A knee drive turns its motion through 90° and slows it 3:1 at the joint. Design the large, slow wheel. Datum: the point where the two axes meet; mm.

- Mating pinion: straight bevel, 18 teeth, module 1.5, pressure angle 20°, stub teeth (addendum 0.85 x module), 12 face width.
- The wheel sits on a hub of 42.9 diameter. The hub's seat lies 20 behind the datum, and a shim of 0.1 to 0.9, nominally 0.5, goes between.
- Fixing: six M3 threads on a 50 circle, 60° apart, and one 3 mm dowel on the same circle midway between two of them.
- Two fixed posts leave a free radius of 45, and the bracket of the pinion's bearing leaves 42.5.
- Torque: 6 N m rated, 12 N m peak, both ways, at up to 71 rpm.
- Greased, in a housing without seals.
- Make 50 a year.

A ratio of 3:1 on 18 teeth gives 54 teeth and a pitch diameter of 81 mm. Over the tips it is 81.8 mm, a radius of 40.9 mm, which clears the bracket by 1.6 mm and the posts by 4.1 mm.

At mid-face the radius is 34.8 mm, so 12 N m presses with 345 N. On a 12 mm face with a mid-face module of 1.29 and a form factor of 0.46, that bends the teeth at about 48 MPa. Wear decides the material, then: 42CrMo4 with induction-hardened flanks.

The blank is turned from a sawn slice and the teeth are milled, since 50 a year justify no special tooling. The bore is ground to 43 mm after hardening, true to the teeth. It has 0.1 mm of play on the hub, so the wheel can sit 0.05 mm off centre; that shifts the backlash by only about 0.01 mm.

Inside the toothed rim the wheel thins to a 3.5 mm web. The M3 heads sit there, below the teeth and clear of the pinion. The dowel's hole gives a sliding fit, so the wheel lifts off easily when the shim is changed.

The part in build123d (millimetres):

```python
"""Bevel gear."""

import math
from build123d import *

ARM_Z = 102
ARM_T = 4.5
HUB_D = 43
SHIM_T = 0.5
ARM_TOP = ARM_Z + ARM_T
GEAR_Z, GEAR_WEB, GEAR_SCREW_R, GEAR_DOWEL_ANGLE = ARM_TOP + SHIM_T, 3.5, 25, 30
MODULE, PINION_TEETH, GEAR_TEETH, FACE_W, BACKLASH, PRESSURE = 1.5, 18, 54, 12, 0.14, 20
ADDENDUM, DEDENDUM = 0.85 * MODULE, 1.15 * MODULE  # stub teeth
MOTOR_Z = 126.5
CLEAR = {2: 2.4, 2.5: 2.9, 3: 3.4, 4: 4.5, 5: 5.5}
DOWEL_D = 3
EASY = 0.02
CONE_DISTANCE = MODULE * math.hypot(PINION_TEETH, GEAR_TEETH) / 2


def polar(radius, angle):
    return radius * math.cos(math.radians(angle)), radius * math.sin(math.radians(angle))


def at(points, z):
    return [Pos(x, y, z) for x, y in points]


def drill(places, d, depth):
    with Locations(*places):
        Hole(d / 2, depth)


GEAR_SCREWS = [polar(GEAR_SCREW_R, 60 * k) for k in range(6)]
GEAR_DOWEL = polar(GEAR_SCREW_R, GEAR_DOWEL_ANGLE)


def cone_angle(teeth):
    return math.asin(teeth * MODULE / 2 / CONE_DISTANCE)


def on_cone(teeth, along, height):
    """(radius, z below the apex) of a point so far along the pitch cone, so far above it at the teeth's large end."""
    angle, share = cone_angle(teeth), along / CONE_DISTANCE
    return share * (CONE_DISTANCE * math.sin(angle) + height * math.cos(angle)), share * (height * math.sin(angle) - CONE_DISTANCE * math.cos(angle))


def gap_half_width(teeth, height):
    """Half a tooth gap at its large end, so far above the pitch cone: the involute on the back cone."""
    pitch = CONE_DISTANCE * math.tan(cone_angle(teeth))
    base = pitch * math.cos(math.radians(PRESSURE))
    involute = lambda r: math.tan(a := math.acos(min(base / r, 1))) - a
    return (pitch + height) * ((math.pi * MODULE + BACKLASH) / 4 / pitch + involute(pitch + height) - involute(pitch))


def gap_outline(teeth):
    """One side of a gap from its floor upward, as (half width, height): a round root, then the flank."""
    start, floor = -ADDENDUM, -DEDENDUM
    half = gap_half_width(teeth, start) + 0.02
    return (0, floor), (half, start), [(gap_half_width(teeth, h * MODULE), h * MODULE) for h in (-0.45, 0, 0.6, 1.2)]


def tooth_gap(teeth):
    """The gap that lies toward +X, with the cone's apex at the origin."""
    floor, foot, flank = gap_outline(teeth)
    angle = cone_angle(teeth)
    way = Vector(math.sin(angle), 0, -math.cos(angle))
    with BuildPart() as gap:
        for along in (CONE_DISTANCE - FACE_W - 1.5, CONE_DISTANCE + 1.5):
            side = [Vector(*p) * (along / CONE_DISTANCE) for p in (floor, foot, *flank)]
            other = [Vector(-p.X, p.Y) for p in side]
            with BuildSketch(Plane(way * along, x_dir=(0, 1, 0), z_dir=way)):
                with BuildLine():
                    ThreePointArc(other[1], side[0], side[1])
                    Spline(*side[1:])
                    Line(side[-1], other[-1])
                    Spline(*reversed(other[1:]))
                make_face()
        loft(ruled=True)
    return gap.part


def tooth_blank(teeth):
    """Corners of the toothed rim, from under the large end over the tips to under the small end."""
    small = CONE_DISTANCE - FACE_W
    return [on_cone(teeth, CONE_DISTANCE, -2 * MODULE), on_cone(teeth, CONE_DISTANCE, ADDENDUM), on_cone(teeth, small, ADDENDUM), on_cone(teeth, small, -2 * MODULE)]


def gear_section(bore=HUB_D):
    rim, back, r = tooth_blank(GEAR_TEETH), GEAR_Z - MOTOR_Z, bore / 2
    mouth = HUB_D / 2 + 0.5
    with BuildSketch(Plane.XZ) as half:
        Polygon((mouth, back), (rim[0][0], back), *rim, (rim[3][0], back + GEAR_WEB), (r, back + GEAR_WEB), (r, back + mouth - r), align=None)
        fillet(half.vertices().sort_by_distance((rim[3][0], back + GEAR_WEB))[0], 0.6)
    return half.sketch


with BuildPart() as gear:
    revolve(gear_section(), Axis.Z)
    with PolarLocations(0, GEAR_TEETH):
        add(tooth_gap(GEAR_TEETH), mode=Mode.SUBTRACT)
    drill(at(GEAR_SCREWS, GEAR_Z - MOTOR_Z), CLEAR[3], GEAR_WEB)
    drill(at([GEAR_DOWEL], GEAR_Z - MOTOR_Z), DOWEL_D + EASY, GEAR_WEB)

result = gear.part
```
